Design the link between the shoulder and elbow of a robot arm. Two parallel axes, L and U, stand 235 mm apart, and both actuators face it from the same side, with their outputs in one plane. At L the output takes twelve M6 on a 76 mm circle and a 6 mm dowel, and a 58 mm cable tube head stands 9 mm proud. At U it takes eight M5 on a 60 mm circle and a 4 mm dowel, with a 45 mm head 8 mm proud. Each dowel lies on its screw circle, midway between two screws.

Ten 4 mm cables cross from one tube to the other. The forearm folds ±135° about U. The axis of its 112 mm tube lies 17 mm beyond the plane, and the tube is relieved round U by a cone, from 5 mm above the plane at 82 mm radius to 46 mm at 141 mm. Peaks are 459 N m at L and 217 N m at U, and a bent elbow twists the link with about 90 N m. No motor sits inside, so it needs its own earth point. Volume: 80 a year.

Twist with the elbow bent governs this link. An open trough would be easy to cast and to wire, but it twists readily. So an 8 mm wall closes the side away from the joints and makes the link a box, with side walls of about 6 mm.

Hands and screws still have to get in. The wall has a 104 mm window over L and a 90 mm one over U. The screw heads span 86 and 68.5 mm, so they pass, and the cables are threaded from window to window under the wall. A cover screwed over the whole side shuts both.

Barrels of 144 and 136 mm surround the joints. Between them the body narrows like a keel toward the joint plane, which lets the forearm fold past. The keel's lower edges lie 17 mm above that plane, and clear the forearm by 3.5 mm at the full 135°. Edges 3 mm lower would clear it by only 0.9 mm, which is too little, since each of the two sand castings can be 1 mm out. The earth lug gets an M4 thread and a bare milled patch on the wall.

The closed, hollow form suits a cored sand casting in A356, and 80 a year would not repay a die. Both joint faces are milled in one plane, which keeps L and U parallel.

CAD program (CadQuery, mm):

```python
"""Lower arm. The joint plane is y = 0, and "above" it is +y. L's axis is the Y axis; U's is parallel to it at x = 235."""

import math
import cadquery as cq

LEAD = 0.5  # lead-in chamfer
DRAFT = 0.02  # slope of a core print
NOTCH_D, NOTCH_DEPTH = 7, 1.5  # the zero marks
SEAM_W, SEAM_DEPTH = 2, 0.8  # the seams round the barrels are cast in
EARTH_PATCH = 0.3
LINK_WALL = 5
LOWER_ARM = 235
LOWER_SEAM = 16
LOWER_SIDE = 78
LANE = 4.1
BOND_LANE = 3 * LANE
BOND_BOSS = 14
BOLT, PITCH = 4, 0.7  # the threads of the cover and of the bonding lug

L_HUB = dict(x=0, barrel=144, rim=70, window=104, web=10, pilot=58, count=12, out_pcd=76, clear=6.6, head=10, dowel=6)
U_HUB = dict(x=LOWER_ARM, barrel=136, rim=66, window=90, web=9, pilot=45, count=8, out_pcd=60, clear=5.5, head=8.5, dowel=4)

# Places (x, z) round the cover's rim, 7 inside it and evenly spaced
COVER_SCREWS = [(-63, 0), (294, 0)] + [
    (x, side * z)
    for x, z in ((-35.7, 51.9), (22.9, 62.6), (83.9, 61.6), (144.8, 60.5), (205.8, 59.5), (265.2, 50.7))
    for side in (1, -1)
]


def spun(outline, origin):
    """The solid of revolution of a closed outline of (radius, y)."""
    return cq.Workplane("XY", origin=origin).polyline(outline).close().revolve(360, (0, 0), (0, 1))


def hull(y, inset):
    """The outline that wraps the two circles of the cover's rim"""
    a, b = L_HUB["rim"] - inset, U_HUB["rim"] - inset
    c = (L_HUB["rim"] - U_HUB["rim"]) / LOWER_ARM
    s = math.sqrt(1 - c ** 2)
    return (
        cq.Workplane("XZ", origin=(0, y, 0))
        .moveTo(a * c, a * s)
        .threePointArc((-a, 0), (a * c, -a * s))
        .lineTo(LOWER_ARM + b * c, -b * s)
        .threePointArc((LOWER_ARM + b, 0), (LOWER_ARM + b * c, b * s))
        .close()
        .val()
    )


def tub(levels):
    """A faceted body on one outline; levels are (height from the cover's face, inset)."""
    return cq.Workplane(obj=cq.Solid.makeLoft([hull(LOWER_SIDE + h, inset) for h, inset in levels], True))


def barrel(hub):
    """A barrel with its seam"""
    r = hub["barrel"] / 2
    return spun(
        [(0, 0), (r, 0), (r, LOWER_SEAM - SEAM_W / 2), (r - SEAM_DEPTH, LOWER_SEAM), (r, LOWER_SEAM + SEAM_W / 2),
         (r, LOWER_SIDE), (0, LOWER_SIDE)],
        (hub["x"], 0, 0),
    )


def hub_core(hub):
    """The pilot bore, the screws' seat, the hollow of the barrel and the window over it"""
    web = hub["web"]
    bore, seat = hub["pilot"] / 2, (hub["out_pcd"] + hub["head"] + 3) / 2
    hollow, window = hub["barrel"] / 2 - LINK_WALL - 1, hub["window"] / 2
    floor, roof = web + 2, LOWER_SIDE - 10
    return spun(
        [(0, 0), (bore + LEAD, 0), (bore, LEAD), (bore, web), (seat, web), (seat, floor),
         (hollow, floor), (hollow, roof), (window - 2 * DRAFT, roof), (window - 12 * DRAFT, LOWER_SIDE), (0, LOWER_SIDE)],
        (hub["x"], 0, 0),
    )


def tapped(origin, depth):
    """A blind thread with its pilot hole"""
    r, core, deep = BOLT / 2, BOLT - PITCH, depth + 2 * PITCH
    return spun(
        [(0, 0), (r, 0), (r, -depth), (core / 2, -depth), (core / 2, -deep), (0, -deep - 0.18 * core)],
        origin,
    )


skin = (
    barrel(L_HUB)
    .union(barrel(U_HUB))
    .union(tub([(0, 0), (-16, 0), (-24, 4), (-61, 44), (-64, 52), (-65, 64)]))  # keeled, so that the elbow can fold with 3.5 to spare
)

# A wall under the cover closes the link to a box, since the load twists it when the elbow is bent
bosses = cq.Workplane("XZ", origin=(0, LOWER_SIDE, 0)).pushPoints(COVER_SCREWS).circle(1.5 * BOLT).extrude(4 * BOLT)
core = (
    hub_core(L_HUB)
    .union(hub_core(U_HUB))
    .union(tub([(-8, LINK_WALL + 1), (-19, LINK_WALL + 2), (-56, 48)]))
    .cut(bosses)
)

casting = skin.cut(core)

for hub in (L_HUB, U_HUB):
    face = cq.Workplane("XZ", origin=(hub["x"], 0, 0))
    pcd_r, count, web = hub["out_pcd"] / 2, hub["count"], hub["web"]
    screws = face.polarArray(pcd_r, 0, 360, count).circle(hub["clear"] / 2).extrude(-web - 0.3)
    dowel = face.polarArray(pcd_r, -180 / count, 360, 1).circle(hub["dowel"] / 2).extrude(-web - 1)
    # Notches in the rim. Lined up across the seam, they show the motor turn in which zero lies.
    notch = hub["barrel"] / 2 - NOTCH_DEPTH + NOTCH_D / 2
    zero_marks = face.pushPoints([(0, notch), (0, -notch)]).circle(NOTCH_D / 2).extrude(-8)
    casting = casting.cut(screws).cut(dowel).cut(zero_marks)

for x, z in COVER_SCREWS:
    casting = casting.cut(tapped((x, LOWER_SIDE, z), 2 * BOLT + 1.5))

# The bare seat and the thread of a bonding lug
bond_seat = cq.Workplane("XZ", origin=(100, LOWER_SIDE, -BOND_LANE)).circle(BOND_BOSS / 2 + 2).extrude(EARTH_PATCH)
casting = casting.cut(bond_seat).cut(tapped((100, LOWER_SIDE - EARTH_PATCH, -BOND_LANE), 10))

result = casting
```
